Design the input shaft of a screw jack, driven at either end by a motor or handwheel. Its other end may drive a second jack. Positions are from the shaft's middle, the same on both sides.

- Wheel: 24 teeth, module 2.5, 20° pressure angle, axis 47 mm away. Tip radius is 34 mm at mid-face. It is cut for a right-hand, single-start worm of 30 mm pitch and 35 mm tip diameter.
- Bearings: 25 mm bore, 15 mm wide, inner faces at 40 mm.
- Lip seals: 24 mm, from 58.5 to 65.5 mm.
- Couplings: 20 mm diameter from 72 to 104 mm, key 6 × 6 × 25.
- The shaft goes in endways through a 52 mm bore.
- Loads: 26 N m through the shaft; in a stall, 7.5 kN thrust and 2.9 kN across.
- Speed up to 1,500 rpm, in grease.
- Build rate: 600 a year.

Worm and shaft are one piece, turned from 42CrMo4 bar. Nitriding hardens the flanks with little distortion, so they only need polishing; the bearing, seal and coupling seats are ground.

The thread keeps its full height for 34 mm. That matches the length over which the wheel reaches into it: 2 × √(34² − 29.5²) ≈ 34 mm. It then tapers into a 23.5 mm waist, just under the 23.75 mm root, so the cutter runs out freely at both ends.

Collars of 31 mm give the bearings their shoulders, and still pass the 52 mm bore. From there the diameters only step down, 25, 24 and 20 mm, so bearings and seals slide on from the ends. Undercuts 0.3 mm deep clear the grinding wheel at the shoulders.

In a stall, bending at the root is (2.9 kN × 95 / 4 + 7.5 kN × 15 / 2) / 1,315 mm³, about 95 MPa. The keyways are closed and 3.5 mm deep.

CAD program (build123d, mm):

```python
"""Worm shaft."""

from math import pi, radians, tan
from build123d import *

LEAD_IN_L = 1.5
MODULE = 2.5
PRESSURE = 20
WORM_PITCH_D, WORM_L = 30, 40
WORM_LEAD = pi * MODULE
WORM_TIP_D, WORM_ROOT_D = WORM_PITCH_D + 2 * MODULE, WORM_PITCH_D - 2.5 * MODULE
WORM_GAP = WORM_LEAD / 2 - 2.5 * MODULE * tan(radians(PRESSURE))
RADIAL_D = 25
SEAL_D = 24
KEY_W, KEY_L, KEY_DEPTH = 6, 25, 3.5  # parallel key DIN 6885 A
SHAFT_L, END_D, END_X, KEY_X, KEY_ANGLE = 208, 20, 72, 88, 125  # keyed shaft 20
JOURNAL_D, KEYWAY_W = RADIAL_D + 0.01, KEY_W - 0.03  # k6, P9
NECK_D, COLLAR_D, COLLAR_X, BEARING_X, STEP_X, CENTRE_L = 23.5, 31, 36, 40, 56.5, 4
UNDERCUT, UNDERCUT_L, UNDERCUT_R = 0.3, 2.5, 0.5  # DIN 509 E at the ground shoulders


def turned(outline):
    """Revolves an outline of (radius, z) about Z; a third number rounds that corner."""
    with BuildPart() as part:
        with BuildSketch(Plane.XZ) as section:
            Polygon(*[corner[:2] for corner in outline], align=None)
            for r, z, radius in (corner for corner in outline if len(corner) == 3):
                fillet(section.vertices().sort_by_distance((r, z))[0], radius)
        revolve(axis=Axis.Z)
    return part.part


def one_turn(section, radius, lead):
    """A section on +X, swept along one right-hand turn."""
    return sweep(section, Helix(lead, lead, radius), is_frenet=True)


WORM_WAIST = [(WORM_TIP_D / 2, WORM_L / 2 - 3), (NECK_D / 2, WORM_L / 2 + 3), (NECK_D / 2, COLLAR_X - 4), (COLLAR_D / 2, COLLAR_X)]


def worm_seats(stock=0):
    """The bearing's seat, the seal's track and the shaft end as (radius, z)."""
    def undercut(d, z):
        r, ramp = d / 2, UNDERCUT_L / 2
        return [(r - UNDERCUT, z, UNDERCUT_R), (r - UNDERCUT, z + ramp), (r + stock, z + UNDERCUT_L + ramp * stock / UNDERCUT)]

    def lead_in(d, z, angle):
        slope = tan(radians(angle))
        return [(d / 2 + stock, z - LEAD_IN_L - stock / slope), (d / 2 - LEAD_IN_L * slope, z)]

    return [*undercut(JOURNAL_D, BEARING_X), (JOURNAL_D / 2 + stock, STEP_X - LEAD_IN_L), (SEAL_D / 2 + stock, STEP_X),
            *lead_in(SEAL_D, END_X, 20), *undercut(END_D, END_X), *lead_in(END_D, SHAFT_L / 2, 30)]


half = [*WORM_WAIST, (COLLAR_D / 2, BEARING_X), *worm_seats(), (CENTRE_L * tan(radians(30)), SHAFT_L / 2), (0, SHAFT_L / 2 - CENTRE_L)]
with BuildSketch(Plane.XZ) as gap:
    root, mouth = WORM_ROOT_D / 2, WORM_GAP / 2 + 3 * MODULE * tan(radians(PRESSURE))
    Polygon((root, -WORM_GAP / 2), (root + 3 * MODULE, -mouth), (root + 3 * MODULE, mouth), (root, WORM_GAP / 2), align=None)
groove = one_turn(gap.sketch, WORM_PITCH_D / 2, WORM_LEAD)
with BuildPart() as worm:
    add(turned([(r, -z, *radius) for r, z, *radius in reversed(half)] + half))
    with Locations([(0, 0, (turn + KEY_ANGLE / 360) * WORM_LEAD) for turn in range(-4, 3)]):
        add(groove, mode=Mode.SUBTRACT)
    with BuildSketch(Plane.YZ.offset(END_D / 2)):
        with Locations((0, -KEY_X), (0, KEY_X)):
            SlotOverall(KEY_L, KEYWAY_W, rotation=90)
    extrude(amount=-KEY_DEPTH, mode=Mode.SUBTRACT)

result = worm.part
```
